Our wheeled therapy robot needs at least 9 kg more weight low in its base, or it tips too easily with the arm stretched out. There is a space for it between the base plate and the plastic base cover: 322 × 424 mm and 10 mm high.

Origin is the middle of that space, x across. The machine's frame stands on top of your part and is held by four M8 screws that pass down into the base plate at x = ±55, y = -105 and 95. The frame must not rock. The cover lies on your part too, and has 5 mm holes at x = ±122, y = 35 and 115 by which it has to be held down. Mop water reaches the base. 150 a year.

Nine kilograms in a 10 mm gap calls for steel and nearly the whole area. A plate of 318 × 420 × 10 mm in S235 weighs 318 × 420 × 10 × 7.85e-6 = 10.5 kg, less a little for holes and corners. Laser cutting from 10 mm stock needs no machining of the faces, and a solid plate gives the frame a stiff seat. Powder coating keeps the mop water off.

The M8 screws only pass through, so their four holes are 10 mm, with room for the tolerances of frame and base plate. The cover can use the plate as its anchor: four M4 threads lie under its holes, and 10 mm of steel is ample depth for them. The corners have a 20 mm radius, which makes the plate easier to lower in and kinder to hands.

CAD program (FreeCAD, mm):

```python
"""Ballast plate. Its middle is at y = 55, so each y here is 55 more than from the middle of the space; z = 0 is its underside."""

import FreeCAD as App
import Part
from FreeCAD import Vector

BASE_Y = 55
BALLAST = 10
FLOOR_BOLTS = [(x, y) for x in (-55, 55) for y in (-50, 150)]


def rounds(points, d, start, end):
    """Cylinders between two heights above a plane."""
    return [Part.makeCylinder(d / 2, end - start, Vector(x, y, start)) for x, y in points]


COVER_SCREWS = [(x, y) for x in (-122, 122) for y in (90, 170)]
FLOOR_HOLE = 10

part = Part.makeBox(318, 420, BALLAST, Vector(-318 / 2, BASE_Y - 420 / 2, 0))
part = part.makeFillet(20, [e for e in part.Edges if abs(e.BoundBox.ZLength - BALLAST) < 0.01])
part = part.cut(rounds(FLOOR_BOLTS, FLOOR_HOLE, 0, BALLAST))
part = part.cut(rounds(COVER_SCREWS, 4, 0, BALLAST))

result = part
Part.show(result)
```
